A tile saw's rip guide hooks over the table's fence and is clamped there by a hand-turned M8 bolt; this piece sits on the bolt's end and presses on the fence. From the bolt's axis, the fence's top edge is 11 mm up and the guide's ceiling 11.5 mm up, and the gap between fence and guide is 9.5 mm, of which at least 1 mm must stay free for slipping the guide on. The fence has blade notches up to 13.5 mm wide at the axis and 20 mm at its top edge, and the clamp must hold across any of them with about 600 N; the piece turns with the bolt, gets wet, must not drop off when the guide is lifted away, and is needed 4,000 times a year.

Because it turns with the bolt in a closed gap, the pad is a round disc. Its diameter is 22 mm: at the widest notch that leaves about 4 mm of bearing on each side at the axis, and its top edge stays 0.5 mm under the guide's ceiling.

A thickness of 8 mm leaves 1.5 mm of the gap for slipping the guide over the fence. It also gives the M8 thread most of its own diameter in length, and room for an M4 set screw across it. That screw bears on the bolt, so the pad neither unscrews nor falls off. It can be taken off again, which the bolt needs in order to come out of the guide.

The pad is turned from 6061 aluminium bar, which does not rust, then cross-drilled and tapped. The pressing face has a 0.5 mm chamfer, so no sharp rim scrapes the fence as the pad turns.

The model, in CadQuery:

```python
"""Clamp pad."""

import cadquery as cq

PAD_D, PAD_T = 22, 8  # the clamp's pad bridges the fence's notches

blank = cq.Workplane("XY").circle(PAD_D / 2).extrude(PAD_T).faces(">Z").edges().chamfer(0.5)

# M8 through the middle, M4 from the side into it
piece = blank.faces(">Z").workplane(origin=(0, 0, PAD_T)).hole(8)
side_hole = cq.Workplane("YZ", origin=(0, 0, PAD_T / 2)).circle(4 / 2).extrude(PAD_D / 2 + 1)

result = piece.cut(side_hole)
```
